A tray in a drone's nose carries all its batteries. Datum: rear frame's front face, centre line, and the tray's top face.

- The frames that hold it stand 214 mm apart, are 4 mm thick, and have slots for 24 mm tabs, 45 mm either side of the centre line.
- Two lift packs, each 193 x 77 x 66 mm and 2.0 kg, lie lengthwise side by side. Their middles are 105 mm forward and 39 mm out.
- Outside them stand two slim packs, 144 x 22 mm, of 0.44 and 0.30 kg. Their middles are 111 mm forward and 93 mm out.
- Hook-and-loop straps, 20 x 1.5 mm, hold everything: two round the lift packs together, 81 and 141 mm forward, and one round each slim pack, 111 mm forward.
- Loads reach 3 g. Packs are changed after each flight.

One per aircraft, 60 a year.

The packs weigh 4.7 kg, so at 3 g the tray carries about 140 N over a 214 mm span. Birch plywood 4 mm thick, cut by laser and varnished, is stiff enough for that and bonds into the frames by two tabs at each end.

The straps decide the layout. Only 4.5 mm lies between a lift pack and the slim pack beside it. I make that gap a slot 86 mm long, and all the straps on that side pass through it: two for the lift packs with the slim pack's between them. Separate slots would leave thin bridges of wood. The tray is 208 mm wide, so its edge is flush with the slim packs and their straps wrap round it.

Under each lift pack is a window of 150 x 40 mm. The pack still rests on at least 18 mm of wood along both sides, and 18 mm also remains between window and strap slot.

The part in CadQuery (millimetres):

```python
"""Battery tray. The straps of all four packs pass through its two slots.

x points forward, with the rear frame's front face at x = 574; the tray's underside is on z = 0 and its top face on z = 4.
"""

import cadquery as cq

SIDES = (1, -1)
FRAME_T = 4
NOSE_FRAME_X, BATTERY_FRAME_X = 790, 572
TAB = 24
THICK, HALF_WIDTH, TAB_YS = 4, 104, (-45, 45)
STRAP_SLOT = (26, 5)
PACK_STRAP_XS = (655, 715)
PACK, PACK_X, PACK_Y = (193, 77, 66), 679, 39
SMALL_PACKS, SMALL_PACK_X, SMALL_PACK_Y = ((144, 22, 65), (144, 22, 44)), 685, 93  # for the servos on the left, for the ignition on the right


def between(rear, front):
    """The clear length between two frames."""
    return rear + FRAME_T / 2, front - FRAME_T / 2


x0, x1 = between(BATTERY_FRAME_X, NOSE_FRAME_X)
result = (
    cq.Workplane("XY")
    .moveTo((x0 + x1) / 2, 0)
    .rect(x1 - x0, 2 * HALF_WIDTH)
    .extrude(THICK)
    .pushPoints([(x, y) for x in (BATTERY_FRAME_X, NOSE_FRAME_X) for y in TAB_YS])
    .rect(FRAME_T, TAB)
    .extrude(THICK)
)

inner, outer = PACK_Y + PACK[1] / 2, SMALL_PACK_Y - SMALL_PACKS[0][1] / 2
slots = [(SMALL_PACK_X, s * (inner + outer) / 2, PACK_STRAP_XS[1] - PACK_STRAP_XS[0] + STRAP_SLOT[0], outer - inner) for s in SIDES]

# Windows: x, y, length, width.
for x, y, length, wide in [*slots, *((PACK_X, s * PACK_Y, 150, 40) for s in SIDES)]:
    window = (
        cq.Workplane("XY", origin=(x, y, 0))
        .rect(length, wide)
        .extrude(THICK)
        .edges("|Z")
        .fillet(min(10, length / 4, wide / 4))
    )
    result = result.cut(window)
```
